- Fixed foot of a motorised camera head that turns 170° each way above it; 150 a year.
- Datum: pan axis, and mounting face as z = 0.
- Stand: three M10 screws on a 120 mm circle enter 18 mm from below.
- Drive output, face at z = 20: 94 mm flange, 40 mm spigot 4 mm long, six M5 threads on an 82 mm circle, one 5 mm dowel, 14 mm bore for leads.
- Encoder ring 116 × 146 × 2 mm, top at z = 28, true to the spigot.
- Turning above: bearing, 120 mm diameter, down to z = 30; housing, 140 mm, to z = 42; yoke floor at z = 50; the encoder's read head, out to radius 72.4 mm, down to z = 28.5.
- An 8 mm stop pin circles at radius 77 mm, its tip at z = 36. It must meet a 5 mm pad just past 170°, with about 3 J and 70 N·m behind it.
- Two sockets and a stop button, all M16 × 1.5, enter from the side; their 4 mm leads run to the centre.
- Weight carried: 700 N.

Nearly every neighbour is round and shares one axis, so the base is turned from 6061-T6, 168 mm across and 48 mm high, then milled. The spigot's bore and the encoder ring's recess come from one set-up, which keeps the ring true.

The rim stands 2 mm below the yoke floor, and its 148 mm room clears the housing by 4 mm all round and the read head's corners by 1.6 mm. The read head passes 0.5 mm above the encoder ring. At the sockets and button, three flats leave at least 9 mm of wall, or six turns of thread. Channels 18 mm wide lead their cables under the drive.

For the stop pin, the rim is cut back to radius 81.5 mm from z = 35 up, which clears the pin by 0.5 mm. A 7 mm lug stays standing. With a 5 mm pad, contact comes 12.5 mm from the lug's middle: 180° − asin(12.5 / 77) = 170.7°. The lug is tied to the rim below and outside it, but a full-speed hit still has to be tested.

Three 30 mm pockets below save weight.

The part in CadQuery (millimetres):

```python
"""Base."""

import math
import cadquery as cq

PAN_POSE = 35                       # the head's turn from the stand at mid travel, in degrees
CROWN_TOP = 780                     # height of the mounting face over the floor; in the part it is z = 0
YOKE_Z = 830
FIT = 0.02                          # play, added to the ring recess's radius and to the dowel hole's diameter
CLEAR = {3: 3.4, 4: 4.5, 5: 5.5, 6: 6.6, 8: 9, 10: 11}
FINE_D = 16


def ring_of(diameter, count, first=0):
    """Evenly spaced points on a bolt circle."""
    turns = [math.radians(first + 360 * k / count) for k in range(count)]
    return [(diameter / 2 * math.cos(a), diameter / 2 * math.sin(a)) for a in turns]


FLANGE_D = 94
PILOT_D = 40
OUTPUT_HOLES, OUTPUT_DOWEL = ring_of(82, 6, 30), ring_of(82, 1, 60)
DOWEL_D = 5
POCKET_R = 6.5
TRAY_Z = 30
OUTPUT_Z = YOKE_Z - TRAY_Z
BASE_D, BASE_FLAT, BASE_TOP, BASE_LEDGE, BASE_ROOM = 168, 83, 48, 26, 148
BASE_SEAT = OUTPUT_Z - CROWN_TOP
MOUNT_HOLES = ring_of(120, 3, 90)
SOCKET_Z, SOCKET_ANGLES, CHANNEL_W, CHANNEL_Z = 22, (180, -60), 18, 8
BUTTON_Z = 17
BUTTON_ANGLE = 120
CHANNEL_ANGLES, BASE_WALL = (*SOCKET_ANGLES, BUTTON_ANGLE), BASE_FLAT - BASE_ROOM / 2
BASE_POCKETS, BASE_POCKET_D = ring_of(128, 6), 30               # lightening from below
PAN_RING = (116, 146, 2)                        # bore, outside, thickness; centred in a recess of the base
PAN_PIN_ANGLE = 235
REBATE_R = 81.5
REBATE_Z = 35
PAN_LUG_W = 7
PAN_LUG_ANGLE = PAN_POSE + PAN_PIN_ANGLE - 180


def chamfered(profile):
    """A turned profile (r, z) or (r, z, chamfer), with its chamfers worked out."""
    points = []
    for k, (r, z, *size) in enumerate(profile):
        for other in (profile[k - 1], profile[(k + 1) % len(profile)]) if size else ():
            step = size[0] / math.dist((r, z), other[:2])
            points.append((r + (other[0] - r) * step, z + (other[1] - z) * step))
        if not size:
            points.append((r, z))
    return points


RING_SEAT_R, RING_SEAT_TOP = PAN_RING[1] / 2 + FIT, BASE_LEDGE + PAN_RING[2]        # turned in one set-up with the pilot
BASE = [(0, 0), (BASE_D / 2, 0, 1), (BASE_D / 2, BASE_TOP, 0.5), (BASE_ROOM / 2, BASE_TOP, 0.5), (BASE_ROOM / 2, RING_SEAT_TOP), (RING_SEAT_R, RING_SEAT_TOP, 0.4),
        (RING_SEAT_R, BASE_LEDGE), (FLANGE_D / 2 + 3, BASE_LEDGE, 0.5), (FLANGE_D / 2 + 3, BASE_SEAT), (PILOT_D / 2, BASE_SEAT, 0.5), (PILOT_D / 2, CHANNEL_Z), (0, CHANNEL_Z)]


def make_base():
    base = cq.Workplane("XZ").polyline(chamfered(BASE)).close().revolve(360, (0, 0, 0), (0, 1, 0))

    notch = (
        cq.Workplane("XY", origin=(BASE_ROOM / 2 - 5, 0, REBATE_Z))
        .box(BASE_D, PAN_LUG_W, BASE_TOP - REBATE_Z, centered=(False, True, False))
    )
    rebate = (
        cq.Workplane("XY", origin=(0, 0, REBATE_Z))
        .circle(REBATE_R)
        .extrude(BASE_TOP - REBATE_Z)
        .cut(notch)
        .edges("|Z").edges(">X")
        .fillet(1.6)
    )
    base = base.cut(rebate.rotate((0, 0, 0), (0, 0, 1), PAN_LUG_ANGLE))

    for angle, port_z in zip(CHANNEL_ANGLES, (SOCKET_Z, SOCKET_Z, BUTTON_Z)):
        channel = (
            cq.Workplane("XY", origin=(0, 0, CHANNEL_Z))
            .box(BASE_ROOM / 2 - 2, CHANNEL_W, BASE_TOP - CHANNEL_Z, centered=(False, True, False))
            .edges("|Z")
            .fillet(POCKET_R)
        )
        flat = (
            cq.Workplane("XY", origin=(BASE_FLAT, 0, 0))
            .box(BASE_D - BASE_FLAT, BASE_D / 2, BASE_TOP, centered=(False, True, False))
        )
        port = (
            cq.Workplane("YZ", origin=(BASE_FLAT, 0, port_z))
            .circle(FINE_D / 2)
            .extrude(-(BASE_WALL + 6))
        )
        for tool in (channel, flat, port):
            base = base.cut(tool.rotate((0, 0, 0), (0, 0, 1), angle))

    return (
        base.copyWorkplane(cq.Workplane("XY"))
        .pushPoints([BASE_POCKETS[k] for k in (0, 1, 4)]).circle(BASE_POCKET_D / 2).cutBlind(BASE_LEDGE - 9)
        .pushPoints(OUTPUT_HOLES).circle(CLEAR[5] / 2).cutBlind(BASE_SEAT)
        .pushPoints(OUTPUT_HOLES).circle(9.5 / 2).cutBlind(BASE_SEAT - 12)
        .pushPoints(OUTPUT_DOWEL).circle((DOWEL_D + FIT) / 2).cutBlind(BASE_SEAT)
        .pushPoints(MOUNT_HOLES).circle(10 / 2).cutBlind(BASE_LEDGE)
    )


result = make_base()
```
